A drone's arm swings on an upright pin, by hand, a few times a day, and must stay where it is left. Heights are from the middle of the knuckle. The frame's upper lug has an 8 mm bore from 9.6 to 14.5 mm, its lower lug a 6 mm bore from −9.5 to −14.5; between them the arm's knuckle turns on 6 mm bronze bushes, whose top flange ends at 9.5, with a 0.3 mm chamfer round the bore. A spring stack with a 4.2 mm bore under the lower lug must pull the pin down with 2 kN, so that it squeezes the knuckle. The pin itself may not turn: beside the upper lug a flat wall, 4.5 mm from the axis, rises to 17.5 mm and ends level with the axis. It is out in the rain; make 480 a year.

The pull has to reach the knuckle and not the upper lug. So the pin is stepped: a 7.96 mm shoulder slides through the upper lug and bears on the bush at 9.5 mm, and a 5.96 mm shank runs on down. The head floats 0.3 mm above the lug.

An M4 thread in the lower end takes the screw that compresses the springs. The pin ends 0.5 mm inside the lug, so the springs push on the lug alone. Round the thread 15 mm² remain, which 2 kN loads to 130 MPa.

The head is 11 mm across and has a notch. Its flat clears the wall by 0.05 mm and its step hooks round the wall's end with 0.15 mm of play, so the pin is held in both directions.

Stainless 420 resists rain and can be hardened. The pin is turned, tapped, notched, hardened, ground on shank and shoulder, then blackened.

The model, in build123d:

```python
"""Pivot pin. Its shoulder slides in the upper lug and bears on the upper bush; its head floats over the lug.

The notch in the head keeps it from turning either way. Its screw is set with threadlocker."""

from build123d import *

PIN_D = 6
LUG_HALF_H = 14.5
KNUCKLE_H = 17
BUSH_FLANGE = (12, 1)
PIN_PLAY, PIVOT_SHOULDER_D, PIVOT_HEAD, PIVOT_FLAT, PIVOT_FLOAT, PIVOT_SHORT = 0.04, 8, (11, 1.2), 4.45, 0.3, 0.5
PIVOT_HOOK_PLAY, PIVOT_NOTCH_R = 0.15, 0.2  # a notch in the head hooks round the end of the wall beside the upper lug
PIVOT_TAP_DEPTH, PIVOT_DRILL_DEPTH = 9, 11
EDGE = 0.5
NECK_R = 0.3
BOLT_D = 4
PITCH = {2.5: 0.45, 3: 0.5, 4: 0.7, 5: 0.8, 8: 1.25}
UP = (Align.CENTER, Align.CENTER, Align.MIN)


def turned(*profile, rounded=None):
    """A solid of revolution about z, from its outline of (radius, z); one corner may be rounded."""
    with BuildPart() as piece:
        with BuildSketch(Plane.XZ) as outline:
            Polygon(*profile, align=None)
            if rounded:
                fillet(outline.vertices().sort_by_distance(rounded)[0], NECK_R)
        revolve(axis=Axis.Z)
    return piece.part


PIN_R, SHOULDER_R = (PIN_D - PIN_PLAY) / 2, (PIVOT_SHOULDER_D - PIN_PLAY) / 2
PIVOT_SHOULDER_Z, DISC_Z = KNUCKLE_H / 2 + BUSH_FLANGE[1], -LUG_HALF_H
PIVOT_END_Z, PIVOT_HEAD_Z = DISC_Z + PIVOT_SHORT, LUG_HALF_H + PIVOT_FLOAT
PIVOT_TOP = PIVOT_HEAD_Z + PIVOT_HEAD[1]

head_r = PIVOT_HEAD[0] / 2
with BuildPart() as piece:
    add(turned((0, PIVOT_END_Z), (PIN_R - EDGE / 2, PIVOT_END_Z), (PIN_R, PIVOT_END_Z + EDGE / 2), (PIN_R, PIVOT_SHOULDER_Z),
               (SHOULDER_R, PIVOT_SHOULDER_Z), (SHOULDER_R, PIVOT_HEAD_Z), (head_r, PIVOT_HEAD_Z), (head_r, PIVOT_TOP),
               (0, PIVOT_TOP), rounded=(PIN_R, PIVOT_SHOULDER_Z)))
    with BuildSketch(Plane.XY.offset(PIVOT_HEAD_Z)):
        with Locations((-PIVOT_FLAT, -PIVOT_HOOK_PLAY)):
            RectangleRounded(head_r, head_r, PIVOT_NOTCH_R, align=(Align.MAX, Align.MIN))
    extrude(amount=PIVOT_HEAD[1], mode=Mode.SUBTRACT)
    with Locations((0, 0, PIVOT_END_Z)):
        Cylinder(BOLT_D / 2, PIVOT_TAP_DEPTH, align=UP, mode=Mode.SUBTRACT)
        Cylinder((BOLT_D - PITCH[BOLT_D]) / 2, PIVOT_DRILL_DEPTH, align=UP, mode=Mode.SUBTRACT)

result = piece.part
```
